Inside each of a vehicle's four flooded thrusters, this piece holds the motor on the axis of a nozzle of 90 mm bore and passes on 36 N of thrust and 0.38 N m; 80 are needed a year. Measured along the flow from the motor's mounting plane, the motor brings a flange 36 mm across and 6 mm thick ahead of that plane, a 14 mm spigot that reaches 10 mm ahead, M3 threads 12.5 mm each side of the axis and a 6 mm cable hole 13 mm off it, square to them. The propeller's 44 mm hub turns from 1 mm behind the plane, a fairing of 44 mm closes the front, and the nozzle has four recesses, open ahead and with their floors in that plane, at 45 degrees to the screws, 9.6 mm wide and 49.3 mm from the axis, each with a 2.9 mm tapping screw from outside, 5 mm ahead of the plane.

The ring has to be stiff but leave the water free. Its hub is 44 mm across, like the parts before and behind it, and a pocket centres the motor's flange with 3.8 mm of wall round it.

Four struts cross the flow. Each is an ellipse 9.6 mm long with the stream and 5 mm wide. Together with the lugs at their ends, which stand 6 mm into the stream, blunt and 9 mm wide, they cover 11.5% of the passage. A quarter of the thrust, 9 N over 23 mm, bends a strut with 4.6 MPa, and the torque adds about 2 MPa the other way. PA12 bears that easily under water.

Each strut ends in a square lug, 9 mm wide, that drops into its recess and takes the torque on its flanks. Thrust astern presses it on the recess's floor; thrust ahead hangs on its screw, with 9 N. The lugs are 10 mm long, which gives the tapping screws 9.5 mm of pilot hole.

Printing in nylon powder forms hub, struts and lugs as one piece, and 80 a year are too few for a mould.

The model, in build123d:

```python
"""Strut ring."""

import math
from build123d import *

SIDES = (-1, 1)  # each side of the axis
HANG = (Align.CENTER, Align.CENTER, Align.MAX)
CLEAR = {2: 2.4, 2.5: 2.9, 3: 3.4, 4: 4.5, 5: 5.5, 6: 6.6, 8: 9}  # ISO 273, medium
HUB_D = 44
STRUT_END = 49
STRUT_W = 4
STRUT_LUG = 9
STRUT_FRONT = -10
STRUT_SCREW_SEAT = 53
FLANGE_D, FLANGE_T, SPIGOT_D = 36, 6, 14
MOTOR_SCREW_X = 12.5
LEAD_Y = 13
LEAD_HOLE = 6


def polar(radius, angle):
    return radius * math.cos(math.radians(angle)), radius * math.sin(math.radians(angle))


def facing(origin, z, x=None):
    """The place at origin whose z, and x if given, point as said."""
    return Plane(origin, x_dir=x, z_dir=z).location


def drilled(d, depth):
    Cylinder(d / 2, depth, align=HANG, mode=Mode.SUBTRACT)


STRUT_ANGLES = [45 + 90 * k for k in range(4)]
STRUT_SCREWS = [facing((*polar(STRUT_SCREW_SEAT, a), STRUT_FRONT / 2), (*polar(1, a), 0)) for a in STRUT_ANGLES]
MOTOR_SCREWS = [(side * MOTOR_SCREW_X, 0) for side in SIDES]

with BuildPart() as ring:
    Cylinder(HUB_D / 2, -STRUT_FRONT, align=HANG)
    for angle in STRUT_ANGLES:
        with BuildSketch(Plane((0, 0, STRUT_FRONT / 2), x_dir=(0, 0, 1), z_dir=(*polar(1, angle), 0))):
            Ellipse(-STRUT_FRONT / 2 - 0.2, STRUT_W / 2 + 0.5)
        extrude(amount=STRUT_END - 1)
    with PolarLocations(STRUT_END, 4, STRUT_ANGLES[0]):
        Box(STRUT_LUG + 1, STRUT_LUG, -STRUT_FRONT, align=(Align.MAX, Align.CENTER, Align.MAX))
    with Locations(*STRUT_SCREWS):
        drilled(2.4, 13.5)
    CounterBoreHole(SPIGOT_D / 2 + 0.2, FLANGE_D / 2 + 0.2, FLANGE_T)
    with Locations(*MOTOR_SCREWS):
        Hole(CLEAR[3] / 2)
    with Locations((0, LEAD_Y, -FLANGE_T)):
        Hole(LEAD_HOLE / 2 + 0.5)

result = ring.part
```
